This is the tyre of the single caster that trails behind a robotic mower. It rolls and swivels all day on turf and paving, and must not tear the grass when the mower turns on the spot.

Datum: the wheel's middle plane, on its axis. The axle stands 55 mm above the ground. The hub's seat is 67.2 mm across in the middle and 68 at the edges, between flanges 66 mm apart and 72 across; its halves close on the tyre from both sides. Nothing else may hold it on. The fork leaves room to a radius of 63 mm.

It carries up to 100 N upward and 100 N level. The caster has to fall by its own weight when the mower is lifted, so weight is welcome here. Sun, ozone and water. We make 50,000 mowers a year.

The shape settles the turf question. A barrel, 110 mm across in the middle and 84 at the edges, touches hard ground on a narrow band, so it swivels with little scrub. When it sinks 1 mm into turf, the band is already 20 mm wide and spreads the load.

EPDM stands sun, ozone and water for years. The tyre is solid, pressed in a two-part mould: some 315 cm³, about 0.35 kg, which helps the caster to drop and leaves no air to lose.

Its bore follows the hub but is 1.6 mm smaller, 66.4 mm at the edges and 65.6 in the middle. Stretched by 2.4%, it grips without glue. At 66 mm wide it fills the space between the flanges.

Each flank has 15 angled grooves, staggered against those of the other side into a chevron pattern. They are only 0.8 mm deep, so the rubber strips out of the mould without slides.

The part in CadQuery (millimetres):

```python
"""Caster tyre."""

import cadquery as cq

CASTER_R = 55
TYRE_W = 66
CASTER_BORE = 68
TYRE_STRETCH = 0.8

r, edge = CASTER_BORE / 2, TYRE_W / 2
bore = r - TYRE_STRETCH


def crown(depth):
    return (
        cq.Workplane("XZ")
        .moveTo(r + 8 - depth, -edge)
        .threePointArc((CASTER_R - depth, 0), (r + 8 - depth, edge))
    )


tyre = (
    crown(0)
    .lineTo(bore, edge)
    .lineTo(bore - 0.4, 0)
    .lineTo(bore, -edge)
    .close()
    .revolve(360, (0, 0), (0, 1))
)

# Staggered chevron grooves
core = crown(0.8).close().revolve(360, (0, 0), (0, 1))
for side in (1, -1):
    groove = (
        cq.Workplane(cq.Plane(origin=(46, 0, 0), xDir=(0, 0, 1), normal=(1, 0, 0)))
        .polyline([(side * z, y) for z, y in ((2, 0), (12, 7), (22, 7), (22, 10), (11, 10), (2, 3.6))])
        .close()
        .extrude(12)
        .cut(core)
    )
    for k in range(15):
        tyre = tyre.cut(groove.rotate((0, 0, 0), (0, 0, 1), 24 * k + 6 * side))

result = tyre
```
